- A fixed ornamental arm with a claw on a robot-shaped vending machine, on the viewer's left.
- Datum: the shoulder's axis on the body's flat side. Positions are forward / down, in mm.
- Body: M6 bolts come from inside at 33 / 187, 56 / 316 (the elbow) and 153 / 455.
- Round caps cover shoulder and elbow. Each is held by one M6 screw on the joint's axis and seats 50 mm out from the body. Where limbs leave them, the caps have gaps 90 mm wide; inside, the shoulder cap has a radius of 75, the elbow cap one of 69.
- A 4 mm lamp cable crosses from the body to the elbow cap at 48 / 272.
- Pose: upper arm 10° forward, forearm 35°.
- A customer may pull the claw with 110 N in any direction.
- Indoors, 400 a year.

A hollow polyethylene shell suits a large, light ornament that gets pulled and knocked. At 400 a year rotomoulding keeps the tool simple: the arm parts along its flat back, and the wall is 4 mm.

The limbs are 88 mm wide, which leaves 1 mm a side in the caps' gaps. They are 50 mm thick to meet the caps' seats. Both joints end in discs of 56 mm radius, inside the caps. The claw is a 156 mm disc, 39 mm thick, with a 50 mm slot; 7 mm chamfers run round the outer face. Polyethylene shrinks onto the mould in the slot, and square walls would grip it there. So they have 1° of draft each, which widens the slot from 50 mm at the back to 51.1 mm where the chamfer begins.

The worst pull is outward at the claw's tip, 328 mm from the elbow. The lowest bolt sits at 170 mm and takes 110 x 328 / 170 = 212 N. The 9 mm holes, countersunk to 12, take steel rivet nuts, because a thread cut in 4 mm of polyethylene would strip. Their hold in the soft wall is to be tested.

The part in CadQuery (millimetres):

```python
"""Left arm, where it sits on the machine: the origin lies on the floor, midway between the body's sides; -y is forward, z is up.

The brief's datum, the shoulder's axis on the body's side, is at (-268, 77, 913).
"""

import math
import cadquery as cq

TORSO_HALF = 268
INNER_FILL = 1
DRAFT = 1  # of the walls in the claw's slot, where polyethylene shrinks onto the mould
SHOULDER_Y, SHOULDER_Z = 77, 913
UPPER_ARM, UPPER_ANGLE, FOREARM, FORE_ANGLE, WRIST = 321, 10, 210, 35, 266
ARM_W, ARM_T, ARM_CHAMFER, ARM_END_R = 88, 50, 7, 56
ARM_WALL, ARM_BOLTS, ARM_WIRE = 4, (190, 170), 45  # bolts down the upper arm and the forearm
HAND_R, HAND_T, HAND_ANGLE, CLAW_GAP, CLAW_ROOT, CLAW_TIP = 78, 39, 30, 50, 20, 62


def sin(a):
    return math.sin(math.radians(a))


def cos(a):
    return math.cos(math.radians(a))


def tan(a):
    return math.tan(math.radians(a))


def hang(point, length, angle):
    """From a point (y, z) downward, swung forward by the angle."""
    return point[0] - length * sin(angle), point[1] - length * cos(angle)


def along(point, angle, length=0):
    """The place at a length down a limb that hangs from the point at the angle; x runs down the limb."""
    return cq.Location((*hang(point, length, angle), 0), (0, 0, 1), -90 - angle)


SHOULDER = (SHOULDER_Y, SHOULDER_Z)
ELBOW = hang(SHOULDER, UPPER_ARM, UPPER_ANGLE)
HAND = hang(ELBOW, WRIST, FORE_ANGLE)
ARM_FACE = TORSO_HALF + ARM_T
ARM_FIXINGS = [hang(SHOULDER, ARM_BOLTS[0], UPPER_ANGLE), ELBOW, hang(ELBOW, ARM_BOLTS[1], FORE_ANGLE)]
ARM_WIRES = hang(ELBOW, -ARM_WIRE, UPPER_ANGLE)
DRUMS = [SHOULDER, ELBOW]


def creases(body, hollow, least):
    """The body's hollow or proud edges at which its surface turns by more than the least angle."""
    solid = body.solids().val()
    edges = []
    for edge in solid.Edges():
        middle = edge.positionAt(0.5)
        faces = edge.ancestors(solid, "Face").Faces()
        a, b = faces[0].normalAt(middle), faces[-1].normalAt(middle)
        if math.degrees(a.getAngle(b)) > least and solid.isInside(middle + (a - b).normalized() * 0.3) == hollow:
            edges.append(edge)
    return edges


def claw_slot(z, gap):
    """The slot's outline at a height above the arm's back; it runs out past the claw's tip."""
    plane = cq.Plane((TORSO_HALF + z, *HAND), (0, -sin(HAND_ANGLE), -cos(HAND_ANGLE)), (1, 0, 0))
    return cq.Workplane(plane).center(CLAW_ROOT + HAND_R / 2, 0).slot2D(HAND_R + gap, gap).val()


def arm_body(inset=0):
    """The right arm, with its back on the torso's side."""
    limb = (
        cq.Sketch()
        .push([along(SHOULDER, UPPER_ANGLE), along(ELBOW, FORE_ANGLE)])
        .circle(ARM_END_R)
        .push([along(SHOULDER, UPPER_ANGLE, UPPER_ARM / 2)])
        .rect(UPPER_ARM, ARM_W)
        .push([along(ELBOW, FORE_ANGLE, FOREARM / 2)])
        .rect(FOREARM, ARM_W)
        .clean()
        .reset()
        .vertices(cq.selectors.DirectionMinMaxSelector(cq.Vector(-sin(FORE_ANGLE), -cos(FORE_ANGLE), 0)))
        .fillet(12)
        .reset()
    )
    if inset:
        limb = cq.Sketch().face(limb.faces().val().outerWire().offset2D(-inset)[0])
    claw = (
        cq.Sketch()
        .push([along(HAND, HAND_ANGLE)])
        .circle(HAND_R - inset)
        .push([along(HAND, HAND_ANGLE, CLAW_TIP - inset + HAND_R / 2)])
        .rect(HAND_R, 2 * HAND_R, mode="s")
        .reset()
    )

    limb_block, claw_block = (
        cq.Workplane("YZ", origin=(TORSO_HALF + inset, 0, 0))
        .placeSketch(outline)
        .extrude(thick - 2 * inset)
        .faces(">X")
        .edges()
        .chamfer(ARM_CHAMFER - inset * (2 - math.sqrt(2)))
        for outline, thick in ((limb, ARM_T), (claw, HAND_T))
    )
    body = limb_block.union(claw_block)
    if inset:
        body = body.newObject(creases(body, True, 25)).fillet(inset)
        body = body.newObject(creases(body, False, 60)).chamfer(INNER_FILL)

    knee = HAND_T - ARM_CHAMFER - inset * (math.sqrt(2) - 1)  # the slot widens by its draft up to here, then by the chamfer
    sections = [
        claw_slot(z, CLAW_GAP + 2 * (inset + z * tan(DRAFT) + max(z - knee, 0)))
        for z in (-1, knee, HAND_T + 1)
    ]
    return body.cut(cq.Workplane(obj=cq.Solid.makeLoft(sections, True)))


def make_right_arm():
    back = cq.Workplane("ZY", origin=(TORSO_HALF, 0, 0))  # its local coordinates are (z, y)
    front = cq.Workplane("YZ", origin=(ARM_FACE, 0, 0))
    return (
        arm_body()
        .cut(arm_body(ARM_WALL))
        .copyWorkplane(back)
        .pushPoints([(z, y) for y, z in ARM_FIXINGS])
        .cskHole(9, 12, 90, depth=ARM_WALL + 1)
        .copyWorkplane(back)
        .pushPoints([ARM_WIRES[::-1]])
        .hole(7.5, ARM_WALL + 1)
        .copyWorkplane(front)
        .pushPoints(DRUMS)
        .cskHole(9, 12, 90, depth=ARM_WALL + 1)
        .copyWorkplane(front)
        .pushPoints([ARM_WIRES])
        .hole(7.5, ARM_WALL + 1)
    )


result = make_right_arm().mirror("YZ")
```
